Background: in a robot's wrist, short cross shafts link a mitre gear inside the housing to a belt pulley outside it. Each needs a bearing unit that is built on the bench and slid in from outside. Two per robot, 800 a year.

Positions lie along the cross shaft, from the gears' meeting point.

- Housing: bore 35, ending at an outer face at 46, with four M3 threads on a 44 circle.
- Shaft: 8 across, with a collar 10.5 across from 49 outward.
- Bearings: two sealed 8 × 16 × 5, fixed with retaining compound.
- Gear: its back is at 23, on a 10.5 mm nose.
- Belt: 52.5 to 61.5; screw heads must stay below it.
- A pocket 56 across surrounds the outer end.
- Belt pull about 150 N by estimate; up to 5,500 rpm; gear grease inside, a dry belt outside.

The two bearings should stand as far apart as gear and collar allow. They sit flush at both ends, from 23 to 28 and from 44 to 49, with centres 21 mm apart. The belt pulls 10.5 mm beyond the outer one, which therefore bears 150 × 31.5 / 21 = 225 N.

The body is turned from C45 bar, 34.96 across for a sliding fit. Steel expands like the bearing rings. Aluminium would open the 0.02 mm bonding gap by about 0.009 mm over 50 K.

A 14 mm bore between the seats leaves 1 mm shoulders for the outer rings. The flange is 52 across and 3 thick, with four 3.4 mm holes. M3 heads on it end at 52, half a millimetre below the belt. The bearings' own seals keep the grease in along the shaft. Round the body it could still creep through the 0.04 mm sliding fit and under the flange to the belt, so the flange goes on with a thin film of liquid gasket. The part is oiled against rust.

CAD program (build123d, mm):

```python
"""Bearing cartridge."""

import math
from collections import namedtuple
from build123d import *

X, Y, Z = Vector(1, 0, 0), Vector(0, 1, 0), Vector(0, 0, 1)
DRILL_POINT = 118
PITCH = {3: 0.5, 4: 0.7, 5: 0.8, 6: 1, 8: 1.25, 10: 1.5, 12: 1.75, 16: 2}
CLEAR = {3: 3.4, 4: 4.5, 5: 5.5, 6: 6.6, 8: 9, 10: 11, 12: 13.5, 16: 17.5}
SLIP = 0.04
BOND = 0.02  # play at a small bearing's ring, for retaining compound
Holes = namedtuple("Holes", "at out d depth kind lead fine", defaults=("drill", 0, 0))


def polar(r, degrees):
    return r * math.cos(math.radians(degrees)), r * math.sin(math.radians(degrees))


def frame(at, z, x=None):
    """A place with its z axis given."""
    z = Vector(z).normalized()
    x = Vector(x) if x is not None else Y if abs(z.X) > 0.9 else X
    return Plane(at, x - z * x.dot(z), z).location


def spot(place, *at):
    return (place * Pos(*at)).position


def spots(place, points):
    return [spot(place, x, y, 0) for x, y in points]


def ring(place, pcd, count, start=0):
    return spots(place, [polar(pcd / 2, start + 360 * k / count) for k in range(count)])


def seats(holes, grip=0):
    """Where the heads of the screws for these holes bear."""
    return [frame(Vector(at) + holes.out * grip, holes.out) for at in holes.at]


def run_out(d):
    """How far a tap drill goes beyond the thread."""
    return 2 * PITCH[d]


def cut_holes(table):
    """Cuts a table of holes into the part that is being built."""
    cutters = []
    for holes in table.values():
        r, lead = holes.d / 2, holes.lead
        section = [(0, 0), *([(r + lead, 0), (r, -lead)] if lead else [(r, 0)]), (r, -holes.depth)]
        if holes.kind == "tap":
            core = r - PITCH[holes.d] / 2
            section += [(core, -holes.depth), (core, -holes.depth - run_out(holes.d))]
        point = r / math.tan(math.radians(DRILL_POINT / 2)) if holes.kind == "blind" else 0
        cutter = Solid.revolve(polygon([*section, (0, section[-1][1] - point)], Plane.XZ), 360, Axis.Z)
        cutters += [place * cutter for place in seats(holes)]
    if cutters:
        add(cutters, mode=Mode.SUBTRACT)


def polygon(points, plane=Plane.XY):
    return Face(Wire.make_polygon([plane.from_local_coords(p) for p in points]))


def steps(start, *lands, edge=0.5):
    """A turned contour as (radius, z): from start, each land is (diameter, where it ends). edge breaks the outside corners; in a bore it is negative."""
    points, z = [], start
    for k, (d, end) in enumerate(lands):
        for other, at, inward in ((k - 1, z, 1), (k + 1, end, -1)):
            proud = edge and (not 0 <= other < len(lands) or (d - lands[other][0]) / edge > 2.5)
            points += ([(d / 2 - edge, at), (d / 2, at + inward * abs(edge))][::inward] if proud else [(d / 2, at)])
        z = end
    return points


def half_section(outside, inside=None):
    return polygon([*outside, *(inside or [(0, outside[0][1]), (0, outside[-1][1])])[::-1]], Plane.XZ)


def level(z):
    return Pos(0, 0, z)


SMALL_BEARING = (8, 16, 5)
SMALL_SEAT = SMALL_BEARING[1] + BOND
GEAR_BACK = 23
CHEEK_FLOOR = 46
FLANGE_TOP = 49
CARTRIDGE_D = 35
CARTRIDGE_PCD = 44
CARTRIDGE_IN = steps(GEAR_BACK, (SMALL_SEAT, GEAR_BACK + SMALL_BEARING[2]), (14, FLANGE_TOP - SMALL_BEARING[2]), (SMALL_SEAT, FLANGE_TOP), edge=-0.3)
CARTRIDGE_OUT = steps(GEAR_BACK, (CARTRIDGE_D - SLIP, CHEEK_FLOOR), (52, FLANGE_TOP))
CARTRIDGE_HOLES = {"screw holes": Holes(ring(level(FLANGE_TOP), CARTRIDGE_PCD, 4), Z, CLEAR[3], FLANGE_TOP - CHEEK_FLOOR)}
outside = CARTRIDGE_OUT
inside = CARTRIDGE_IN
holes = CARTRIDGE_HOLES

with BuildPart() as piece:
    revolve(half_section(outside, inside), Axis.Z)
    cut_holes(holes or {})

result = piece.part
```
